On the breakout table, scored glass is snapped by a straight edge that rises beneath it. I need that edge: the piece that touches the glass, across the full table width of 2620 mm.

It is carried by a steel hollow section, 30 mm wide and equally long, whose top lies 35 mm below the table's felt when lowered. The top has M6 threads at -1200, -400, 300 and 1200 mm from the middle. Lowered, your part must lie below the felt; its stroke is 20 mm, and it must then stand clearly above. A table panel lies 10 mm from the carrier on one side and a moving arm 10 mm on the other.

Two cylinders push with 5.4 kN together. The edge must not chip or scratch glass, and the operator should be able to renew it. 180 a year.

Steel would chip the glass and rubber would round off the break, so I choose beech: hard enough for a straight edge, soft enough for glass, and cheap to replace.

The height is 30 mm. Lowered, its face lies 5 mm under the felt, and after the 20 mm stroke it stands 15 mm above. At 28 mm wide it stays 1 mm inside the carrier on each side, so it can't rub on the panel or the arm. The steel below carries the bending, and the lath only spreads the force.

It is sawn to 2620 mm from planed strip. Four 6.6 mm holes match the carrier's threads. Their countersinks are 17.6 mm wide, though an M6 head needs only 13.6, so each head sits 2 mm below the face and never meets the glass, even after some wear. Holes and sinks are drilled in a jig, then the lath is oiled. Four screws renew it.

CAD program (FreeCAD, mm):

```python
"""Cross lath."""

import FreeCAD as App
import Part
from FreeCAD import Vector

CLEAR = {4: 4.5, 5: 5.5, 6: 6.6, 8: 9, 10: 11, 12: 13.5, 16: 17.5, 20: 22}  # ISO 273
LATH_SINK = 17.6
BREAKOUT_HALF = 1310
LATH = (28, 30)
LATH_SCREWS = (-1200, -400, 300, 1200)


def countersunk(board, spots, sink, thick):
    """M6 clearance holes through a board on z = 0, with a 90 degree sink that wide on top."""
    r = CLEAR[6] / 2
    depth = sink / 2 - r
    for x, y in spots:
        hole = Part.makeCylinder(r, thick - depth, Vector(x, y, 0))
        cone = Part.makeCone(r, sink / 2, depth, Vector(x, y, thick - depth))
        board = board.cut(hole.fuse(cone))
    return board


def lath(length, screws):
    strip = Part.makeBox(length, LATH[0], LATH[1], Vector(-length / 2, -LATH[0] / 2, 0))
    return countersunk(strip, [(x, 0) for x in screws], LATH_SINK, LATH[1])


def make_cross_lath():
    return lath(2 * BREAKOUT_HALF, LATH_SCREWS)


result = make_cross_lath()
Part.show(result)
```
